The right-hand jaw lever of a gripper for castings at 450 °C. Datum: pivot axis; x outward, z up, y rearward; mm.

- Pivot: 20 pin in two bushes, 25 outside, with 0.85 thick flanges against a wall at y = −31 to −11 that ends at z = 17.5.
- Behind the wall is a slot to y = 11, with its floor at z = −71.5.
- Link: 14 pin at z = −57, entering from the rear; link and bush 12 wide, end radius 12, rising inward at 14° to 48°.
- Biscuit centre: x = −62.5, z = 87.5. Two bolted teeth, 20 wide and 30 deep, point at it from 30° above and below; seats 70 from it, M8 threads.
- An M8 screw and 30 washer must trap the pin's front end.
- Swing: 11° out, 3.6° in.
- Load along each tooth: 3.1 kN pushing, 3.4 kN pulling.
- Front no further than y = −52.
- 150 a year.

Heat from the teeth rules out aluminium. I mill the finger from 42CrMo4 at 30 HRC, so nothing warps in hardening afterwards.

It straddles the wall with a 22 mm fork: 20 mm of wall, two flanges and 0.3 mm of play. The front cheek, 19 mm thick, ends under the pivot. The rear one, 20 mm thick, goes on down the slot as the tail and narrows to a 12 mm eye radius. There a 12.3 mm fork takes the link. Its front ear is bored 12 mm, so that a stepped pin can be pressed home.

Above, the shank is 20 mm thick. The rear cheek carries up to 520 N m past its 25 mm bore, at about 96 MPa. The back tapers to 32 mm at the tip, where less is needed.

Each tooth sits in a pocket 3 mm deep, open to the front, with its screw from behind. The keeper's thread is 18.5 mm from the pivot, so the washer overlaps the pin.

CAD program (OpenSCAD, mm):

```openscad
// Right finger. Origin: on the pivot's axis, in the middle of the slot.

$fn = 96;

LEAD_IN = 0.5;
SMALL_EDGE = 0.3;
M8 = 8;
M8_CLEAR = 9;
PIVOT_X = 62.5;
CHEEK = 19;
FORK = 22;
REAR_CHEEK = 20;
CROTCH = 25;
ROOT_IN = 22;
ROOT_DOWN = 21.5;
BACK_X = 22.5;
SHANK = 20;
BACK_DOWN = 4;
TOE_OUT = 19;
TOE_DOWN = 16.5;
TOE_X = 11.5;
HEEL_DOWN = 16;
GRIP_H = 87.5;
GRIP_D = 86;
TOOTH_ANGLE = 30;
POCKET = 3;
HEAD_T = 18;
TIP_OVER = 16;
TIP_DEPTH = 32;
TAPER = 20;
KEEPER_R = 18.5;
KEEPER_ANGLE = 17;
BUSH_D = 25;
POCKET_PLAY = 0.1;
POCKET_R = 3.5;
TOOTH_SCREW_GRIP = 9;
TOOTH_SEAT_D = 14;
TAIL = 57;
EYE_R = 12;
TAIL_FORK_SLOPE = 40;
// the tail's fork: its gap, and its room round the link's end
EAR_GAP = 12.3;
EYE_ROOM = 0.5;
FINGER_REAR = REAR_CHEEK / 2;
FINGER_FRONT = FINGER_REAR - REAR_CHEEK - FORK - CHEEK;
FORK_FRONT = FINGER_FRONT + CHEEK;
FORK_REAR = -FINGER_REAR;
EAR = (REAR_CHEEK - EAR_GAP) / 2;
KEEPER_AT = [KEEPER_R * sin(KEEPER_ANGLE), KEEPER_R * cos(KEEPER_ANGLE)];
TOOTH_W = 20;
TOOTH_L = 27;
TOOTH_DEPTH = 30;
TOOTH_Y = FINGER_FRONT + TOOTH_DEPTH / 2;
SEAT = GRIP_D / 2 + TOOTH_L;  // from the grip centre to a pocket's floor
JAW_FACE = SEAT - POCKET;
LINK_PIN_D = 14;
PIN_SEAT_D = 12;

// A point of the right finger, out from the grip centre along the upper (1) or
// lower (-1) tooth and across it, away from the shank.
function on_jaw(out, across, row) = [
    out * cos(TOOTH_ANGLE) - across * sin(TOOTH_ANGLE) - PIVOT_X,
    GRIP_H + row * (out * sin(TOOTH_ANGLE) + across * cos(TOOTH_ANGLE))
];

// Where the face that lies out from the grip centre crosses the finger's x.
function jaw_at(out, x, row) =
    on_jaw(out, (out * cos(TOOTH_ANGLE) - PIVOT_X - x) / sin(TOOTH_ANGLE), row);

FINGER_OUTLINE = [
    [TOE_OUT, -TOE_DOWN],
    [BACK_X, -BACK_DOWN],
    jaw_at(JAW_FACE + HEAD_T, BACK_X, 1),
    on_jaw(JAW_FACE + HEAD_T, TIP_OVER, 1),
    on_jaw(JAW_FACE, TIP_OVER, 1),
    jaw_at(JAW_FACE, BACK_X - SHANK, 1),
    jaw_at(JAW_FACE, BACK_X - SHANK, -1),
    jaw_at(JAW_FACE, -ROOT_IN, -1),
    [-ROOT_IN, -HEEL_DOWN]
];
FINGER_H = FINGER_OUTLINE[3][1];
CHEEK_END = [
    [-ROOT_IN, -HEEL_DOWN],
    [-ROOT_IN + ROOT_DOWN - HEEL_DOWN, -ROOT_DOWN],
    [TOE_X, -ROOT_DOWN],
    [TOE_OUT, -TOE_DOWN]
];
TAPER_LINE = [
    [FINGER_REAR, FINGER_H - (FINGER_REAR - FINGER_FRONT - TIP_DEPTH) / tan(TAPER)],
    [FINGER_FRONT + TIP_DEPTH, FINGER_H]
];
WALL_FORK = [
    [FORK_REAR, -ROOT_DOWN - LEAD_IN],
    [FORK_REAR, CROTCH],
    [FORK_FRONT, CROTCH],
    [FORK_FRONT, LEAD_IN - ROOT_DOWN],
    [FORK_FRONT - 2 * LEAD_IN, -ROOT_DOWN - LEAD_IN]
];
TAIL_END = -TAIL - EYE_R;
TAIL_MOUTH = [
    [EAR_GAP / 2 + 2 * LEAD_IN, TAIL_END - LEAD_IN],
    [EAR_GAP / 2, TAIL_END + LEAD_IN],
    [-EAR_GAP / 2, TAIL_END + LEAD_IN],
    [-EAR_GAP / 2 - 2 * LEAD_IN, TAIL_END - LEAD_IN]
];
POCKET_X = (TOOTH_W + POCKET_PLAY) / 2;
FAR = 200;
eps = 0.01;

// The finger from the front, its tail's flanks tangent to the eye.
module finger_outline() {
    polygon(FINGER_OUTLINE);
    hull() {
        translate([0, -TAIL]) circle(EYE_R);
        polygon([[-ROOT_IN, -HEEL_DOWN], [TOE_OUT, -TOE_DOWN], [0, 0]]);
    }
}

module pocket_outline() {
    hull() {
        translate([-POCKET_X, -TOOTH_DEPTH]) square([2 * POCKET_X, TOOTH_DEPTH]);
        for (side = [-1, 1])
            translate([side * (POCKET_X - POCKET_R), TOOTH_DEPTH / 2 - POCKET_R])
                circle(POCKET_R);
    }
}

// Onto the plane of x and z at y, facing the front.
module front(y) {
    translate([0, y, 0]) rotate([90, 0, 0]) children();
}

// A profile of y and z, all along x.
module along_x(corners) {
    rotate([90, 0, 90]) linear_extrude(2 * FAR, center = true) polygon(corners);
}

// Across a tooth's axis, out from the grip centre and facing it; y runs rearward.
module jaw_plane(out, row) {
    at = on_jaw(out, 0, row);
    translate([at[0], TOOTH_Y, at[1]])
        rotate([0, -90 - row * TOOTH_ANGLE, 0])
            children();
}

// The room of a through bore with its lead-in, from z = 0 downward.
module bored(d, depth, lead_in = LEAD_IN) {
    rotate_extrude()
        polygon([
            [0, eps],
            [0, -depth - eps],
            [d / 2, -depth - eps],
            [d / 2, -lead_in],
            [d / 2 + lead_in, 0],
            [d / 2 + lead_in, eps]
        ]);
}

// The room of a link pin's holes in a fork's rear and front ear, from the rear face downward.
module pin_holes() {
    bored(LINK_PIN_D, EAR, SMALL_EDGE);
    translate([0, 0, -EAR - EAR_GAP]) bored(PIN_SEAT_D, EAR, SMALL_EDGE);
}

difference() {
    front(FINGER_REAR) linear_extrude(FINGER_REAR - FINGER_FRONT) finger_outline();

    // the front cheek ends under the pivot; the rear one goes on as the tail
    front(FORK_REAR)
        linear_extrude(FAR)
            polygon(concat(
                [[-FAR, -HEEL_DOWN]],
                CHEEK_END,
                [[FAR, -TOE_DOWN], [FAR, -FAR], [-FAR, -FAR]]
            ));

    // the fork over the wall, the fork for the link, and the taper of the back
    along_x(WALL_FORK);
    translate([0, 0, -TAIL])
        rotate([0, TAIL_FORK_SLOPE, 0])
            translate([0, 0, EYE_R + EYE_ROOM - FAR / 2])
                cube([FAR, EAR_GAP, FAR], center = true);
    along_x(TAIL_MOUTH);
    along_x(concat(
        TAPER_LINE,
        [[TAPER_LINE[1][0], FAR], [FAR, FAR], [FAR, TAPER_LINE[0][1]]]
    ));

    // bush seats, led in from the fork; the link pin's holes; the keeper's thread
    front(FORK_REAR) bored(BUSH_D, REAR_CHEEK);
    front(FORK_FRONT) rotate([180, 0, 0]) bored(BUSH_D, REAR_CHEEK);
    translate([0, FINGER_REAR, -TAIL]) rotate([-90, 0, 0]) pin_holes();
    front(FINGER_FRONT)
        translate([KEEPER_AT[0], KEEPER_AT[1], -CHEEK - eps])
            cylinder(d = M8, h = CHEEK + 2 * eps);

    // a pocket for each tooth, open to the front, and its screw from behind
    for (row = [1, -1]) {
        jaw_plane(SEAT, row) {
            linear_extrude(POCKET + 1) pocket_outline();
            translate([0, 0, -TOOTH_SCREW_GRIP - eps])
                cylinder(d = M8_CLEAR, h = TOOTH_SCREW_GRIP + 2 * eps);
        }
        jaw_plane(SEAT + TOOTH_SCREW_GRIP, row)
            translate([0, 0, -2 * SHANK])
                cylinder(d = TOOTH_SEAT_D, h = 2 * SHANK);
    }
}
```
